Counter-edge on a wood crusher's left hopper wall, against which knives cut logs to 130.

- Datum: where the underside of the hopper's floor meets the casing's outer face. The floor rises outward at 56°; s runs up it, n square to it.
- The knives pass 16 inside the casing's face; set gap 0.6.
- The floor is 4 thick, and the 6 above it are kept free for the weld along the wall.
- The casing's opening lets the anvil through up to n 132.
- A bottom anvil starts 12.5 from the hopper wall.
- Two M12 bolts pass through the wall at s 186 and 378, n 83, in slots with room for at least 36 down the slope.
- It hangs on an M6 screw along the slope at n 50, head top at s 410. Screw and lug stand 12 off the wall and reach down to s 366.
- It must follow its reground edge 20 down the slope.
- Blows to 8 kN; wood slides over it. 300 a year.

The edge must stay sharp against wood and grit and be reground, which calls for wear steel of 450 HB. A 12 mm plate passes beside the bottom anvil with 0.5 to spare. It is laser-cut and countersunk, and the edge that faces the knives is ground.

That edge is upright, about 205 long, and reaches 15.4 inside the casing's face. It ends at n 130, 2 below the top of the opening. The plate's lower side starts at n 10, clear of the weld bead.

Outside the casing the plate widens to n 147. This shoulder stands 13 back: 20 down the slope is 11.2 toward the casing, so 1.8 remains when the anvil is worn out.

An 80 x 30 window takes screw and lug, and the bolt heads are sunk, so nothing stands in the wood's way.

CAD program (FreeCAD, mm):

```python
"""Side anvil. Below the rotor's axis the knives sweep toward its wall, and cut against it."""

from math import cos, radians, sin

import FreeCAD as App
import Part
from FreeCAD import Vector

BEAD_ROOM = 6  # beside a fillet weld
SHELL_T = 4
CASE_Y = 140
HOPPER_ANGLE = 56
ANVIL_T = 12
SIDE_ANVIL_N, SIDE_ANVIL_TOP, SIDE_ANVIL_TOE = 147, 392, 10
SIDE_EDGE_N = 130
SIDE_BOLTS_S, SIDE_BOLTS_N = (186, 378), 83
SHOULDER_BACK = 13  # from the casing's outer face
SETTER_S = 410
SETTER_N = 50
WINDOW_W, WINDOW_L, WINDOW_R = 30, 80, 6  # in the anvils; lug and screw lie in it, under the face that the wood slides on
SLOT_W, SINK_D = 13, 27  # clearance and countersink for ISO 10642 M12
DISC_Y = -122
KNIFE_OUT = 2  # projection from the disc: it sets the slice, and so meters the feed
KNIFE_GAP = 0.6
ANVIL_REACH = CASE_Y + DISC_Y - KNIFE_OUT - KNIFE_GAP  # of the anvils' edges past the casing's outer face


def polar(r, angle, centre=(0, 0)):
    return (centre[0] + r * cos(radians(angle)), centre[1] + r * sin(radians(angle)))


def slope(s, n=0):
    """The point s up the hopper's floor and n above its underside, seen from the side."""
    return polar(n, 90 - HOPPER_ANGLE, polar(s, 180 - HOPPER_ANGLE))


edge_n = SIDE_EDGE_N

c, s = cos(radians(HOPPER_ANGLE)), sin(radians(HOPPER_ANGLE))
shoulder, foot = -SHOULDER_BACK, SHELL_T + BEAD_ROOM
lower = [(y, (n - y * s) / c) for y, n in ((ANVIL_REACH, foot), (ANVIL_REACH, edge_n), (shoulder, edge_n), (shoulder, SIDE_ANVIL_N))]
upper = [((n - SIDE_ANVIL_TOP * c) / s, SIDE_ANVIL_TOP) for n in (SIDE_ANVIL_N, foot)]

# The toe is chamfered: its corner gives way to a point on each side
x, y = lower[0]
toe = [(x - SIDE_ANVIL_TOE * c, y + SIDE_ANVIL_TOE * s), (x, y + SIDE_ANVIL_TOE)]
outline = [Vector(*p, 0) for p in toe + lower[1:] + upper]
anvil = Part.Face(Part.makePolygon(outline + outline[:1])).extrude(Vector(0, 0, ANVIL_T))

window = Part.makeBox(WINDOW_L, WINDOW_W, ANVIL_T, Vector(-WINDOW_L / 2, -WINDOW_W / 2, 0))
window = window.makeFillet(WINDOW_R, [e for e in window.Edges if abs(e.Length - ANVIL_T) < 1e-6])
window.Placement = App.Placement(
    Vector(*slope(SETTER_S - WINDOW_L / 2, SETTER_N), 0),
    App.Rotation(Vector(0, 0, 1), -HOPPER_ANGLE),
)
anvil = anvil.cut(window)

sink_depth = (SINK_D - SLOT_W) / 2  # at 90 degrees
for bolt in SIDE_BOLTS_S:
    x, y = slope(bolt, SIDE_BOLTS_N)
    anvil = anvil.cut(Part.makeCylinder(SLOT_W / 2, ANVIL_T, Vector(x, y, 0)))
    anvil = anvil.cut(Part.makeCone(SLOT_W / 2, SINK_D / 2, sink_depth, Vector(x, y, ANVIL_T - sink_depth)))

result = anvil
Part.show(result)
```
